Three of these hold the two side frames of a roller conveyor bed 406.4 mm apart and square to each other, 24,000 a year in all. Measured from the frames' underside, each end meets a flat vertical face with two M6 bolts, 14 mm up and 40 mm apart along the frame. Rollers of 34.9 mm diameter turn above it, their axes 47.6 mm up and 38.1 mm to either side of its centre line, and no finger may be drawn in between. The bed takes sideways pushes of 200 N and is racked when carried; dust and carton scraps fall on it, and the bolts are tightened from below.

The job is mostly to resist racking, so each end needs a broad seat with two bolts. A progressive die makes the whole piece from 2.7 mm galvanised coil, with no welding: a channel 70 mm wide and 28 mm deep, with a tab folded at each end.

It is fitted back up. Some dust can still lie on the flat back, but there is no trough to fill with dirt, and the bolt heads inside are open to a spanner from below. The back passes under the rollers with 3.6 mm to spare at its rounded edges, too little for a finger.

The tabs are 56 mm wide, which seats both bolt flanges (40 + 14.2 mm). They fold the same way as the channel's flanges, so the flanges stop 8 mm short of the tabs' outer faces and neither fold tears the other. The tabs' free corners are rounded to 3 mm.

The model, in build123d:

```python
"""Cross member, drawn back down, with the back's outer face at z = 0.

It is fitted back up: it forms no trough for dirt, takes no finger under a roller, and its bolts are reached from below.
"""

from build123d import *

SHEET = 2.7  # 12 gauge; every bend has an inside radius of one thickness
CLEAR = {6: 6.6, 10: 11}  # clearance holes, ISO 273 medium
CORNER = 3
BETWEEN = 406.4
CROSS_W, CROSS_DEPTH = 70, 28
MEMBER_TAB_W, MEMBER_BOLTS = 56, 40
RELIEF = 8  # the channel's flanges end this far short of the tabs' outer faces
MEMBER_BOLT_H = CROSS_DEPTH / 2
ON_EDGE = (Align.CENTER, Align.MIN)


def channel_section(width, depth, t):
    """A formed U, its back on the x axis."""
    with BuildSketch() as section:
        RectangleRounded(width, 2 * depth, 2 * t, align=ON_EDGE)
        offset(amount=-t, mode=Mode.SUBTRACT)
        Rectangle(width, depth, align=ON_EDGE, mode=Mode.INTERSECT)
    return section.sketch


with BuildPart() as member:
    with BuildSketch(Plane.YZ):
        add(channel_section(CROSS_W, CROSS_DEPTH, SHEET))
    extrude(amount=BETWEEN / 2 - RELIEF, both=True)
    with BuildSketch(Plane.XZ):  # end tabs
        add(channel_section(BETWEEN, CROSS_DEPTH, SHEET))
    extrude(amount=MEMBER_TAB_W / 2, both=True)
    fillet(member.edges().filter_by(Axis.X).group_by(Axis.Z)[-1].group_by(SortBy.LENGTH)[0], CORNER)
    with BuildSketch(Plane.YZ):
        with Locations((0, MEMBER_BOLT_H)), GridLocations(MEMBER_BOLTS, 0, 2, 1):
            Circle(CLEAR[6] / 2)
    extrude(amount=BETWEEN / 2, both=True, mode=Mode.SUBTRACT)

result = member.part
```
